- Foot of a bench stand that holds an electric planer upside down. It stands loose on a bench or is bolted to it.
- Bench area allowed: 400 x 200 mm.
- Datum: the middle of the foot, x across, y along the feed.
- Four steel legs of 2 mm sheet are welded on at x = ±51.5, y = -124 and 126.5. Each ends in a tongue 8 mm wide and 1.3 mm long, and spreads outward to x = ±77.
- Two 5 mm studs are pressed in at x = ±16, y = 63. A flat slide, 20 mm wide, moves across the foot on them, between x = -76 and 55.
- The planer's handle hangs along the middle to 6 mm above the bench.
- Loads: 200 N down on one leg; when bolted, 60 N along the feed at 190 mm height.
- Workshop damp and wood dust. 30,000 a year.

The handle leaves only 6 mm over the bench, so the floor has to lie flat on it, and any stiffening must go to the edge. I press the base from 1.5 mm DC01 sheet, 351 x 177 mm, with a rim raised 4 mm on a 45 degree slope all round. The rim stiffens the thin floor without taking room under the handle. The corners have a 22 mm radius, which the sheet can be drawn round.

Four slots of 2.3 x 8.3 mm take the legs' tongues with 0.3 mm to spare, so they place the legs for welding. The tongues are shorter than the sheet is thick and don't touch the bench. Two 5 mm holes take the slide's studs, and four of 10.5 mm near the corners, at x = ±66, y = ±154, take M10 bench bolts. The flat floor ends at y = ±164.9, and a 20 mm washer reaches y = ±164, so it lies flat, and it clears the legs. Only 1 mm further out the washer would ride up the bend, and at y = ±161 the hole itself would cut 1.3 mm into it. Holes are pierced after drawing, so that the draw doesn't shift them. Zinc plating follows the welding, which would burn it off.

The model, in CadQuery:

```python
"""Stand base."""

import math
import cadquery as cq

SOLE_X = 50.5
BASE_W, BASE_L, BASE_R, BASE_T, BASE_Y, RIM_H, RIM_W = 177, 351, 22, 1.5, 60, 4, 8.5
BENCH_HOLES, BENCH_HOLE_D = [(x, y) for x in (-66, 66) for y in (-154, 154)], 10.5  # a 20 mm washer lies flat inside the rim's bend
STUD_Y = (-64, 186.5)
STUDS = [(s, y) for y in STUD_Y for s in (-1, 1)]
LEG_T = 2
TENON_W = 8
HOLDER_Y = 123
HOLDER_STUD_X = 16
HOLDER_STUD_D = 5


def base_form(lift, margin=10):
    """All that lies under the stand base's lower face (lift 0) or upper face (lift BASE_T)."""
    inset = RIM_W + lift * math.tan(math.radians(22.5))
    floor = cq.Sketch().rect(BASE_W - 2 * inset, BASE_L - 2 * inset).vertices().fillet(BASE_R - inset)
    pocket = cq.Workplane("XY", origin=(0, 0, lift)).placeSketch(floor).extrude(RIM_H, taper=-45)

    def pocket_edges(z):
        return cq.selectors.BoxSelector((-BASE_W / 2, -BASE_L / 2, z - 0.01), (BASE_W / 2, BASE_L / 2, z + 0.01))

    return (
        cq.Workplane("XY", origin=(0, 0, lift + RIM_H))
        .rect(BASE_W + 2 * margin, BASE_L + 2 * margin)
        .extrude(-20)
        .cut(pocket)
        .edges(pocket_edges(lift + RIM_H))
        .fillet(3.5 + lift)
        .edges(pocket_edges(lift))
        .fillet(5 - lift)
    )


MORTISES = [(s * (SOLE_X + LEG_T / 2), y - BASE_Y) for s, y in STUDS]  # they place the legs for welding
MORTISE, HOLDER_STUDS = (LEG_T + 0.3, TENON_W + 0.3), [(s * HOLDER_STUD_X, HOLDER_Y - BASE_Y) for s in (-1, 1)]

base = (
    cq.Workplane("XY", origin=(0, 0, -1))
    .rect(BASE_W, BASE_L)
    .extrude(10)
    .edges("|Z")
    .fillet(BASE_R)
    .intersect(base_form(BASE_T))
    .cut(base_form(0))
    .cut(cq.Workplane("XY").pushPoints(BENCH_HOLES).circle(BENCH_HOLE_D / 2).extrude(RIM_H))
    .cut(cq.Workplane("XY").pushPoints(HOLDER_STUDS).circle(HOLDER_STUD_D / 2).extrude(RIM_H))
    .cut(cq.Workplane("XY").pushPoints(MORTISES).rect(*MORTISE).extrude(RIM_H))
)

result = base
```
